- First reduction in the gearbox that swings a toy dog's legs: 22 motor turns for one turn of the wheel.
- It must hold the legs' pose with the motor off.
- Motor: 12,500 rpm free, 3.6 mN m at stall, with a knurled 2 mm shaft that ends 11.2 mm from the motor's face (the datum).
- Wheel: acetal, 22 straight teeth, module 0.5, 3.2 mm wide. Its axis lies square to the shaft, 8.5 mm from it and 7 mm from the datum.
- Free space round the shaft: 8 mm in diameter, from 1.7 to 12.6 mm off the datum.
- When a child forces a leg, the wheel pushes along the shaft with up to 6 N.
- Greased, indoor; two a toy, 200,000 a year.

A ratio of 22 with a 22-tooth wheel means a single thread, with a lead of 0.5 x pi = 1.57 mm. The centre distance leaves 2 x 8.5 - 11 = 6 mm for the pitch diameter. The lead angle is then 4.8 degrees, and any friction coefficient above about 0.08 keeps the wheel from driving the worm. Greased nylon on acetal lies at about 0.05 to 0.15, so the thread alone is not sure to hold the pose. At 0.05, the full 6 N would turn the worm with 6 x 3 x (0.083 - 0.053) = 0.54 mN m, and the drag of the motor's brushes and magnets would have to take that. Whether the legs stay put must be tried on a greased gearbox with the motor off.

Nylon runs well against the acetal wheel, and moulding forms thread and bore together.

The thread is 7 mm over its crests and 4.75 mm at the root. A 1.9 mm bore presses onto the 2 mm knurl and leaves 1.4 mm of wall, so no key or screw is needed.

Four turns make it 6.3 mm long. Centred on the wheel, it sits from 3.9 to 10.1 mm off the motor's face, wholly on the shaft. Both ends are coned, so the thread fades out there and has no thin, full-height tip to break.

CAD program (FreeCAD, mm):

```python
"""Leg worm, along z: z = 0 is its end toward the motor, 3.9 mm off the motor's face."""

import math
import FreeCAD as App
import Part
from FreeCAD import Vector

MODULE = 0.5
BACKLASH = 0.05  # taken off each tooth
LEAD = math.pi * MODULE  # of the single-start, right-hand worms
WORM_PITCH_D = 6
WORM_L = 4 * LEAD
WORM_BORE = 1.9
pitch_d = WORM_PITCH_D
length = WORM_L
bore = WORM_BORE

root, tip = pitch_d / 2 - 1.25 * MODULE, pitch_d / 2 + MODULE


def half(r):
    return 2 * math.pi / LEAD * (LEAD / 4 - BACKLASH / 2 - (r - pitch_d / 2) * math.tan(math.radians(20)))


def point(r, turn):
    return Vector(r * math.cos(turn), r * math.sin(turn), 0)


def spline(points):
    curve = Part.BSplineCurve()
    curve.interpolate(points)
    return curve.toShape()


radii = [root + (tip - root) * k / 6 for k in range(7)]
cross = Part.Wire([
    spline([point(r, -half(r)) for r in radii]),
    Part.Arc(point(tip, -half(tip)), Vector(tip, 0, 0), point(tip, half(tip))).toShape(),
    spline([point(r, half(r)) for r in reversed(radii)]),
    Part.Arc(point(root, half(root)), Vector(-root, 0, 0), point(root, -half(root))).toShape(),
])

# Half a turn of the thread: a straight sweep, twisted by a helix
spine = Part.Wire([Part.makeLine(Vector(0, 0, 0), Vector(0, 0, LEAD / 2))])
helix = Part.makeHelix(LEAD, LEAD / 2, 1)
sweep = Part.BRepOffsetAPI.MakePipeShell(spine)
sweep.setAuxiliarySpine(helix, True, 0)
sweep.add(cross)
sweep.build()
sweep.makeSolid()
turn = sweep.shape()

turns = [
    turn.rotated(Vector(0, 0, 0), Vector(0, 0, 1), 180 * k).translated(Vector(0, 0, k * LEAD / 2))
    for k in range(round(2 * length / LEAD))
]
thread = turns[0].multiFuse(turns[1:])

# Drawn on the -x side, which keeps the seam of the end cones clear of the thread
ends = [(bore / 2, 0.02), (root + 0.1, 0.02), (tip + 0.3, 0.6)]
outline = ends + [(r, length - z) for r, z in reversed(ends)]
profile = Part.Face(Part.makePolygon([Vector(-r, 0, z) for r, z in outline + outline[:1]]))
blank = profile.revolve(Vector(0, 0, 0), Vector(0, 0, 1), 360)

result = thread.common(blank)
Part.show(result)
```
